Behind the visor opening of an astronaut's white helmet, a black camera ball tilts. The space between them shows, and needs a dark lining. All sizes are in mm from the ball's centre: x sideways, z up.

- Ball: radius 37.5. It tilts 13° up and 32° down and must never touch.
- Opening, in a helmet of radius 47.5, centred at z +3 for its lower part and +7.5 for its upper: widest at x ±37.4, z +3; brow at z +14.3 in the middle and +18.8 at x ±31.3; chin at z -25.1. A bevel sets its edge below the helmet's surface: by 0.7 at the middle of the brow, 2.6 at the sides and 1.7 at the chin. The edge is 2.6 deep, front to back.
- The lens looks out through the lining, so hide as little of the picture as possible.
- It is fitted before the helmet is closed, and must not be pushed out through the front.
- No reflections into the lens, by day or from the ball's infrared lamps at night.
- 100,000 a year.

The lining is a funnel from the opening to the ball, in black ABS, whose colour goes right through. It carries no load, so glue holds it.

It goes in from behind. A flange 1.1 mm wide and 1.3 mm thick bears on the back of the helmet's edge, so a push from inside can't send it out through the front. The funnel's front end stays 0.6 mm behind the visible edge, which leaves the white outline clean.

The inner end lies on a sphere of 38.4 mm radius about the ball's centre. The gap is therefore 0.9 mm all round and stays so as the ball tilts.

The throat is 62 mm wide and runs from 22.2 mm below the centre to 12.8 mm above it in the middle. It stays close to the opening at brow and chin, where the tilting lens looks nearest to the edge. Even so, some of the picture is lost near both tilt ends.

Smooth black ABS would still mirror light that strikes it at a glancing angle. The face that shows therefore has a matt texture of about 2 µm Ra, spark-eroded in the mould. A face that rough mirrors light only below the angle whose sine is wavelength / (8 × roughness): for infrared of 0.94 µm, 0.94 / (8 × 2) = 0.059, or 3.4°, and less for daylight. At the tilt ends the lens, 35 mm from the ball's centre, looks at the lining's front edge at 22° in the middle of the brow and at 20° in the middle of the chin. The texture needs about 1.5° of draft, and the face has 2.4° in the middle of the brow, where it has least.

The pigment is carbon black, which absorbs infrared too, as some black dyes don't. The face still scatters a few per cent of the light, like any matt black plastic, but shows the lens no mirror image of a lamp or a window.

The part in FreeCAD (millimetres):

```python
"""Visor rim. The black funnel between helmet and ball. It goes in from behind, against its flange.
The ball's centre is at x = 0, y = 0, z = 124 (TILT_Z), and the front is toward -y."""

import math
import FreeCAD as App
import Part
from FreeCAD import Vector

TILT_Z = 124
HELMET_R = 47.5
JAW_Z = 127
CROWN_Z = 131.5
VISOR = [(0, 138.3, 1.2, 0.7, 0, 136.8), (11, 138.9, 1.2, 0.7, 10.5, 137.2), (19.5, 140.3, 1.2, 0.7, 18, 138), (26.5, 142, 1.2, 0.8, 24, 139),
         (31.3, 142.8, 1.6, 1.2, 27.8, 138.9), (35, 140.8, 3, 2, 29.9, 136.8), (36.9, 135.5, 4, 2.5, 30.7, 132.5), (37.4, 127, 4.3, 2.6, 31, 125.5),
         (36.3, 117.4, 4.2, 2.6, 29.8, 118.3), (32.5, 109.8, 3.8, 2.3, 26.5, 112), (25, 104.1, 3.5, 2, 20.5, 107), (14.5, 100.3, 3.2, 1.8, 11.5, 103.2),
         (0, 98.9, 3, 1.7, 0, 101.8)]
VISOR_EDGE_T, RIM_FLANGE = 2.6, 1.1
POD_R = 37.5
POD_GAP = 0.9
Y = Vector(0, 1, 0)


def height_on(r, x, y=0.0):
    return math.sqrt(r * r - x * x - y * y)


def on_helmet(x, z, r):
    return Vector(x, -height_on(r, x, z - min(max(z, JAW_Z), CROWN_Z)), z)


def visor_lines():
    """All round the visor: its edge, the way outward from the edge, and the funnel's throat."""
    rows = VISOR + [(-x, z, w, d, -tx, tz) for x, z, w, d, tx, tz in VISOR[-2:0:-1]]
    out = [Vector(a[1] - b[1], 0, b[0] - a[0]).normalize() for a, b in zip(rows[-1:] + rows[:-1], rows[1:] + rows[:1])]
    edge = [on_helmet(x, z, HELMET_R - d) for x, z, _, d, _, _ in rows]
    throat = [Vector(tx, -height_on(POD_R + POD_GAP, tx, tz - TILT_Z), tz) for *_, tx, tz in rows]
    return edge, out, throat


def visor_line(outward=0.0, back=0.0):
    edge, out, _ = visor_lines()
    return [p + n * outward + Y * back for p, n in zip(edge, out)]


def visor_loft(lines):
    """A solid ring through closed lines round the visor."""
    edge, steps = visor_lines()[0], [0.0]
    for a, b in zip(edge, edge[1:] + edge[:1]):
        steps.append(steps[-1] + (b - a).Length)
    curves = []
    for line in lines:
        spline = Part.BSplineCurve()
        spline.interpolate(Points=line, PeriodicFlag=True, Parameters=steps)
        curves.append(spline.toShape())
    faces = [Part.makeRuledSurface(a, b) for a, b in zip(curves, curves[1:] + curves[:1])]
    return Part.makeSolid(Part.makeShell(faces))


def throat_lines():
    """The funnel's inner end keeps an even gap to the ball, between these two lines."""
    _, out, throat = visor_lines()
    centre = Vector(0, 0, TILT_Z)
    return throat, [centre + (p + n * 1.1 + Y * 0.7 - centre).normalize() * (POD_R + POD_GAP) for p, n in zip(throat, out)]


# The face that shows, from the front end to the throat, is spark-eroded in the mould to about 2 µm Ra. The pigment is carbon black.
throat, behind = throat_lines()
result = visor_loft([visor_line(-1.1, 0.6), visor_line(-0.2, 0.6), visor_line(-0.15, VISOR_EDGE_T), visor_line(RIM_FLANGE, VISOR_EDGE_T),
                     visor_line(RIM_FLANGE, VISOR_EDGE_T + 1.3), behind, throat])
Part.show(result)
```
